- Surrounds the propeller of a small towing underwater vehicle, takes the swirl out of its wake, and holds the tow bridle.
- Datum: propeller mid-plane, plus forward. The propeller is 64 mm across, right-handed, and has five blades; its 22 mm hub ends at -9, and the shaft's nut and tip reach -17. The nut's washer is 12 mm across.
- Four struts come from the hull at +25, at top, bottom and both sides. Each ends in an 8 mm boss at 34.5 mm radius with an M3 thread facing outward.
- 55 N thrust, 0.4 N m at 4,500 rpm. The reaction torque should not reach the hull.
- The bridle has two legs of 2 mm line, one each side, pulling astern: 40 N in all, 165 N at worst.
- Sea and lake water. We need 5 a year.

Ring, vanes and hub belong together, and curved vanes inside a ring are hard to machine. At five a year a mould is out too, so it is sintered in PA12 and its surface is sealed. It is built standing, so that the bore comes out round.

The bore is 65.6 mm, which leaves 0.8 mm over the blade tips. Seven curved vanes, 1.8 mm thick, turn the swirl straight; with five blades, no two blades pass a vane together. The vanes carry a hub that is hollow in front, to take the nut.

Four ribs run in line with the struts. The side ribs have 4 mm eyes near the aft edge. Straight astern, 165 N puts 82 N on each eye, but in a turn one leg can take it all: 165 N on about 2 x 7 x 5 mm of material in shear, or 2.4 MPa. PA12 bears about ten times that. Recesses in the bore slide over the strut bosses, so they set the duct's angle before the countersunk screws go in.

The model, in CadQuery:

```python
"""Duct. x = 0 is its aft edge, and plus is forward; the propeller's mid-plane lies at x = 39.
DUCT_X and STRUT_X count from a point 45 behind that plane."""

import cadquery as cq

DUCT_X = 6
CLEARANCE = {2: 2.4, 2.5: 2.9, 3: 3.4, 4: 4.5}
SUNK_HEAD = 2.24  # ISO 10642, times d
CROSS = range(0, 360, 90)
DUCT_L, DUCT_BORE_R = 76, 32.8  # 0.8 over the blade tips; the four radial screws centre it
DUCT_WALL = [(0, 31), (0, 33), (62, 39.3, 60), (DUCT_L, 38.2, 2), (DUCT_L, 34.5, 1.5), (66, DUCT_BORE_R, 20), (26, DUCT_BORE_R, 100)]
RIB_W, RIB_L, RIB_TOPS, EYE_D, EYE_X = 7, 60, (36.5, 38.8), 4, 9
STATOR_VANES, VANE_T, VANE_LINE = 7, 1.8, [(7, 0), (16.5, 0.2), (26, 2.6)]  # they turn the swirl straight
STATOR_HUB = [(-15, 0), (-15, 2.5, 2), (12, 11, 40), (28.5, 11), (28.5, 7), (20, 7), (20, 0)]
STRUT_X = 70
STRUT_BOSS_D = 8
STRUT_TIP_R = 34.5
STRUT_HEAD_R = 38.6
PRINT_PLAY = 0.3


def outline(points):
    """A closed outline through (x, y) or (x, y, corner radius)."""
    flat = cq.Sketch().polygon([p[:2] for p in points + points[:1]])
    for x, y, radius in (p for p in points if len(p) == 3):
        flat = flat.vertices(cq.selectors.NearestToPointSelector((x, y, 0))).fillet(radius).reset()
    return flat


def round_hull(body, angles):
    """Copies of a body round the hull axis; at angle 0 it faces outward along z."""
    return cq.Workplane("XY").newObject(
        [body.val().rotate(cq.Vector(0, 0, 0), cq.Vector(1, 0, 0), a) for a in angles]
    )


def plain_hole(x, radius, d, depth):
    return cq.Workplane("XY", origin=(x, 0, radius)).circle(d / 2).extrude(-depth)


def sunk_hole(x, radius, d, depth):
    """For a countersunk screw; the radius is that of the top of the head."""
    head = cq.Solid.makeCone(d / 2, d / 2 + 3.5, 3.5, cq.Vector(x, 0, radius - d * (SUNK_HEAD - 1) / 2))
    return plain_hole(x, radius, CLEARANCE[d], depth).union(head)


def stator_vane():
    line = [cq.Vector(x, y, 0) for x, y in VANE_LINE]
    centre = cq.Edge.makeThreePointArc(*line).arcCenter()
    a, b = [[p + (p - centre).normalized() * side for p in line] for side in (VANE_T / 2, -VANE_T / 2)]
    return (
        cq.Workplane("XY", origin=(0, 0, 7.5))
        .moveTo(a[0].x, a[0].y)
        .threePointArc((a[1].x, a[1].y), (a[2].x, a[2].y))
        .tangentArcPoint((b[2].x, b[2].y), relative=False)
        .threePointArc((b[1].x, b[1].y), (b[0].x, b[0].y))
        .tangentArcPoint((a[0].x, a[0].y), relative=False)
        .close()
        .extrude(DUCT_BORE_R + 0.5 - 7.5)
    )


duct = cq.Workplane("XY").placeSketch(outline(DUCT_WALL)).revolve(360, (0, 0, 0), (1, 0, 0))
hub = cq.Workplane("XY").placeSketch(outline(STATOR_HUB)).revolve(360, (0, 0, 0), (1, 0, 0))
duct = duct.union(hub)
duct = duct.union(round_hull(stator_vane(), [k * 360 / STATOR_VANES for k in range(STATOR_VANES)]))

rib = (  # they carry the tow from the eyes to the struts
    cq.Workplane("XY")
    .placeSketch(outline([(0, 32), (RIB_L, 36), (RIB_L, RIB_TOPS[1]), (0, RIB_TOPS[0], 2)]))
    .extrude(RIB_W / 2, both=True)
)
duct = duct.union(round_hull(rib, CROSS))
duct = duct.cut(round_hull(plain_hole(EYE_X, 39, EYE_D, 7.8), (90, 270)))

socket_r = STRUT_BOSS_D / 2 + PRINT_PLAY
socket = (  # the struts slide into these, which clock the duct
    cq.Workplane("XY", origin=(STRUT_X - DUCT_X, 0, STRUT_TIP_R + 0.1))
    .moveTo(0, -socket_r)
    .lineTo(DUCT_L, -socket_r)
    .lineTo(DUCT_L, socket_r)
    .lineTo(0, socket_r)
    .threePointArc((-socket_r, 0), (0, -socket_r))
    .close()
    .extrude(-4)
)
duct = duct.cut(round_hull(socket, CROSS))
duct = duct.cut(round_hull(sunk_hole(STRUT_X - DUCT_X, STRUT_HEAD_R, 3, 5), CROSS))

result = duct
```
